- Carries a dark filter glass in front of an action camera's lens on a quadcopter.
- The pilot pulls it off and pushes it on by hand, without tools, and can change the glass.
- Datum: the lens axis and the front face of the lens hood.
- Hood: 32.4 x 30.2 mm, corner radius 5.5 mm. The camera's mount begins 5.8 mm behind the hood's face.
- Glass: 33.2 x 31 x 1.2 mm, corner radius 6 mm, lying against the hood's face.
- The lens is wide-angled, so keep whatever stands before the glass small.
- Load: 3 g of glass at 7 g in flight, 0.2 N, plus crash knocks on the front.
- 3,000 a year, used outdoors.

The frame has to stretch over the hood and let the glass snap in, so it is moulded in TPU.

A skirt reaches 3 mm back over the hood and stays 2.8 mm clear of the camera's mount. Its opening is 32 x 29.8 mm, 0.4 mm under the hood each way, so it holds by stretch alone.

The glass lies in a groove 33 x 30.8 mm, a light squeeze. The skirt behind it is narrower than the glass, so the glass snaps past it and stays in when the frame is off the camera.

In front, a lip 1.8 mm deep overlaps the glass by 1.2 mm along each side. The corners, where a wide lens sees furthest, are opened by round cuts, which leaves four tabs. A 0.7 mm recess thins the tabs to 1.1 mm. The outside is 40.5 x 39 mm, so about 4 mm of soft rim surrounds the hood to take knocks, with its front edge rounded by 1.5 mm.

The model, in build123d:

```python
"""Filter frame. About the lens's axis; z = 0 is the frame's own front face, 3 mm before the hood's face, and the skirt runs to -z."""

from build123d import *

LENS_HOOD = (32.4, 30.2)
LENS_R = 5.5
FILTER_T, FRAME, FRAME_DEPTH, FRAME_LIP, FRAME_RIM, FRAME_TAB, FRAME_GRIP = 1.2, (40.5, 39), 6, 1.8, 3, 0.8, 0.4
FILTER, FILTER_R, FILTER_GRIP = (33.2, 31), 6, 0.2  # the glass lies in a groove, wider than the skirt behind it

with BuildPart() as frame:
    with BuildSketch():
        RectangleRounded(*FRAME, 9.5)
    extrude(amount=-FRAME_DEPTH)
    fillet(frame.edges().group_by(Axis.Z)[-1], 1.5)
    with BuildSketch(Plane.XY.offset(-FRAME_LIP)):
        RectangleRounded(LENS_HOOD[0] - FRAME_GRIP, LENS_HOOD[1] - FRAME_GRIP, LENS_R)
    extrude(amount=-FRAME_DEPTH, mode=Mode.SUBTRACT)
    with BuildSketch(Plane.XY.offset(-FRAME_LIP)):
        RectangleRounded(FILTER[0] - FILTER_GRIP, FILTER[1] - FILTER_GRIP, FILTER_R)
    extrude(amount=-FILTER_T, mode=Mode.SUBTRACT)
    with BuildSketch():
        RectangleRounded(FRAME[0] - 2 * FRAME_RIM, FRAME[1] - 2 * FRAME_RIM, 6)
    extrude(amount=-0.7, mode=Mode.SUBTRACT)
    with BuildSketch():  # four tabs hold the glass by its sides; the corners are open
        RectangleRounded(LENS_HOOD[0] - 2 * FRAME_TAB, LENS_HOOD[1] - 2 * FRAME_TAB, LENS_R)
        with GridLocations(LENS_HOOD[0] - 9.6, LENS_HOOD[1] - 9.4, 2, 2):
            Circle(4.8)
    extrude(amount=-FRAME_LIP, mode=Mode.SUBTRACT)

result = frame.part
```
